- Joins a wire-like cable guide to the arm that moves it to and fro in front of a cable reel.
- Datum: the centre of the M8 bolt in the arm's end. The arm's side is flat.
- The guide is a tall loop of 10 mm rod on a 10 mm foot bar that runs square to the arm's side. The bar's centre is 29 mm behind and 27 mm below the bolt.
- The loop's near leg rises from that bar, leaning 9° forward. Leg and bar end flush with the arm's side.
- The cable pushes the loop sideways, square to the arm's side, with up to 30 N at 310 mm above the bolt.
- The loop's tilt should be adjustable when it is fitted.
- Wet, with crop chemicals.
- 40 a year.

Two points 40 mm apart have to be joined, with the load square to the plane they lie in. A flat lug of 6 mm 304, laser-cut, is enough and can be welded to stainless rod.

Its outline is a 24 mm wide slot shape, 66 mm long. One end has a 9 mm hole for the M8 bolt; a single bolt lets the loop be tilted before it is tightened. The other end has a shallow seat, 10.2 mm wide, cut into its edge along the leg's 9° lean. Bar and leg drop into it, so the laser sets their place for welding and guides the leg's angle over its first 8 mm.

The push of 30 N at 310 mm bends the lug with 9.3 N·m. Across the bolt hole 15 mm of width is left, a modulus of 90 mm³, so the stress is about 103 MPa. The edges are tumbled, because the cable runs close by.

The model, in build123d:

```python
"""Loop lug. The arm's side is the plane x = 0; y runs to the back and z up, and the bolt's centre is at y = -132, z = 1221."""

import math
from build123d import *

CLEAR = {3: 3.4, 4: 4.5, 5: 5.5, 6: 6.6, 8: 9, 10: 11}  # clearance holes, ISO 273 medium
ARM_T = 6
LUG_W = 24
LOOP_BOLT, LUG_END, LOOP_FOOT, LOOP_LEAN = (-132, 1221), (-113, 1184), (-103, 1194), 9
LOOP_D = 10


def pierce(d, points):
    """Round holes in the open sketch."""
    with Locations(*points):
        Circle(d / 2, mode=Mode.SUBTRACT)


def slot(a, b, width, mode=Mode.SUBTRACT):
    """A slot between two centres, in the open sketch."""
    with Locations(((a[0] + b[0]) / 2, (a[1] + b[1]) / 2)):
        SlotCenterToCenter(math.dist(a, b), width, math.degrees(math.atan2(b[1] - a[1], b[0] - a[0])), mode=mode)


with BuildPart() as lug:
    with BuildSketch(Plane.YZ):
        slot(LOOP_BOLT, LUG_END, LUG_W, Mode.ADD)
        leg = Vector(LOOP_FOOT) + Vector(0, 20).rotate(Axis.Z, LOOP_LEAN)
        slot(LOOP_FOOT, (leg.X, leg.Y), LOOP_D + 0.2)  # a seat for the bar and the near leg
        pierce(CLEAR[8], [LOOP_BOLT])
    extrude(amount=ARM_T)

result = lug.part
```
